Last gear of a miniature servo. It turns the output shaft, moves the position sensor and limits the travel. Z is from the face on which it rests.

- Driver: 11 teeth, module 0.2, 20°, profile shift +0.35, at 3.81 centres, toothed from Z -0.29 to 1.3. Reduction 27:11.
- Chamber 5.8 across, with its roof at Z 1.45. Above that a 4.0 bearing bore, with a shoulder at Z 3.0.
- Output shaft from above: 20 fine teeth turned to 3.0, 1.5 long.
- Sensor shaft from below: 1.2, flat 0.47 from its axis, up to Z 1.2. No play allowed.
- Below: a 180° track between diameters 2.4 and 4.2, 2.6 deep; at neutral the sensor's flat faces its middle. Travel must end at ±70°, in step with the sensor.
- 11.6 mN·m at stall.
- Hobs start at module 0.3; toothed wire can be ordered. 100,000 a year.

Sensor and stop must agree without adjustment, so both features sit on this one piece. It is turned from 27-tooth brass wire in free-cutting C360; the lug is then milled and the D broached.

- The teeth are 1.3 wide: 11.6 / 2.7 = 4.3 N, or 4.3 / (1.3 x 0.2) = 17 MPa before the form factor.
- A 3.96 hub, 2.9 high overall, runs in the 4.0 bore. Pressing the shaft in swells it by 0.01, which leaves 0.03 of play.
- The shaft's seat is a plain 2.98, so its 3.0 teeth bite in any position. The hub keeps 0.49 of wall round it.
- The lug lies on the side that the D's flat faces. It spans 40° in the 180° track, which leaves 140°, or ±70°. It is 1.2 high.
- The D's flat is relieved in the middle. Two narrow lands crush by 0.025 on the sensor's shaft and take up the play without glue.

CAD program (FreeCAD, mm):

```python
"""Output gear."""

import FreeCAD as App
import Part
from FreeCAD import Vector
from math import acos, cos, pi, radians, sin, sqrt, tan

OUTPUT_GEAR = (0.2, 27, -0.35)
PRESSURE_ANGLE = 20
WHEEL_THINNING = 0.02


def tip_d(gear):
    module, teeth, shift = gear
    return module * (teeth + 2 + 2 * shift)


def root_d(gear):
    module, teeth, shift = gear
    return module * (teeth - 2.5 + 2 * shift)


STOP_ANGLE = 70
BREAK = 0.05
SHAFT_STUB = 3.0
GEAR_GRIP = 0.02
OUTPUT_T = 1.3
HUB_TOP = 2.9
JOURNAL_D = 4.0
JOURNAL_PLAY = 0.04
HUB_D = JOURNAL_D - JOURNAL_PLAY
LUG_INNER_D, LUG_OUTER_D, LUG_H = 2.7, 4.0, 1.2
STUB_L = 1.5
STUB_ROOM = 0.25
SOCKET_GRIP, SOCKET_RELIEF = 0.025, 0.5  # the D's flat is relieved in the middle: its two narrow lands crush and leave no play
POT_SHAFT = 1.2
POT_FLAT = 0.47
UP = Vector(0, 0, 1)


def polar(r, angle):
    return Vector(r * cos(angle), r * sin(angle), 0)


def half_tooth(gear, r):
    """Half the angle that a tooth spans at radius r; below the base circle the flank is radial."""
    module, teeth, shift = gear
    pressure = radians(PRESSURE_ANGLE)
    here = acos(min(1, module * teeth / 2 * cos(pressure) / r))
    thickness = module * (pi / 2 + 2 * shift * tan(pressure)) - WHEEL_THINNING
    return thickness / (module * teeth) + tan(pressure) - pressure - tan(here) + here


def toothed(gear):
    """The face of an involute gear, with a tooth on +X."""
    module, teeth, _ = gear
    root, tip = root_d(gear) / 2, tip_d(gear) / 2
    foot = max(root, module * teeth / 2 * cos(radians(PRESSURE_ANGLE)))
    flank = (foot, (foot + tip) / 2, tip)
    land, wide = half_tooth(gear, tip), half_tooth(gear, foot)
    step = 2 * pi / teeth
    edges = []
    for k in range(teeth):
        at = k * step
        if foot > root:
            edges.append(Part.LineSegment(polar(root, at - wide), polar(foot, at - wide)))
        edges.append(Part.Arc(*[polar(r, at - half_tooth(gear, r)) for r in flank]))
        edges.append(Part.Arc(polar(tip, at - land), polar(tip, at), polar(tip, at + land)))
        edges.append(Part.Arc(*[polar(r, at + half_tooth(gear, r)) for r in reversed(flank)]))
        if foot > root:
            edges.append(Part.LineSegment(polar(foot, at + wide), polar(root, at + wide)))
        edges.append(Part.Arc(polar(root, at + wide), polar(root, at + step / 2), polar(root, at + step - wide)))
    return Part.Face(Part.Wire([e.toShape() for e in edges]))


def d_socket(d, flat, relief):
    """A round with a flat at that distance on its +X side, relieved in the middle to the distance relief."""
    y, w = sqrt((d / 2) ** 2 - flat ** 2), SOCKET_RELIEF / 2
    arc = Part.Arc(Vector(flat, y, 0), Vector(-d / 2, 0, 0), Vector(flat, -y, 0)).toShape()
    lands = Part.makePolygon([
        Vector(flat, -y, 0),
        Vector(flat, -w, 0),
        Vector(relief, -w, 0),
        Vector(relief, w, 0),
        Vector(flat, w, 0),
        Vector(flat, y, 0),
    ])
    return Part.Face(Part.Wire([arc] + lands.Edges))


seat = (SHAFT_STUB - GEAR_GRIP) / 2
gear = toothed(OUTPUT_GEAR).extrude(UP * OUTPUT_T)
hub = Part.makeCylinder(HUB_D / 2, HUB_TOP)
hub = hub.makeChamfer(BREAK, [e for e in hub.Edges if e.BoundBox.ZMin > HUB_TOP - BREAK])

# the stop lug
profile = Part.Face(Part.makePolygon([
    Vector(LUG_INNER_D / 2, 0, -LUG_H),
    Vector(LUG_OUTER_D / 2, 0, -LUG_H),
    Vector(LUG_OUTER_D / 2, 0, 0),
    Vector(LUG_INNER_D / 2, 0, 0),
    Vector(LUG_INNER_D / 2, 0, -LUG_H),
]))
lug = profile.revolve(Vector(0, 0, 0), UP, 2 * (90 - STOP_ANGLE))
lug.rotate(Vector(0, 0, 0), UP, STOP_ANGLE - 90)
gear = gear.fuse(hub).fuse(lug).removeSplitter()

# seat of the output shaft
depth = STUB_L + STUB_ROOM
gear = gear.cut(Part.makeCylinder(seat, depth, Vector(0, 0, HUB_TOP - depth)))
gear = gear.cut(Part.makeCone(seat, seat + 2 * BREAK, 2 * BREAK, Vector(0, 0, HUB_TOP - 2 * BREAK)))

# mates with the potentiometer's D shaft; its flat faces the lug
socket = d_socket(POT_SHAFT, POT_FLAT - SOCKET_GRIP, POT_FLAT + SOCKET_GRIP)
gear = gear.cut(socket.extrude(UP * HUB_TOP))

result = gear.removeSplitter()
Part.show(result)
```
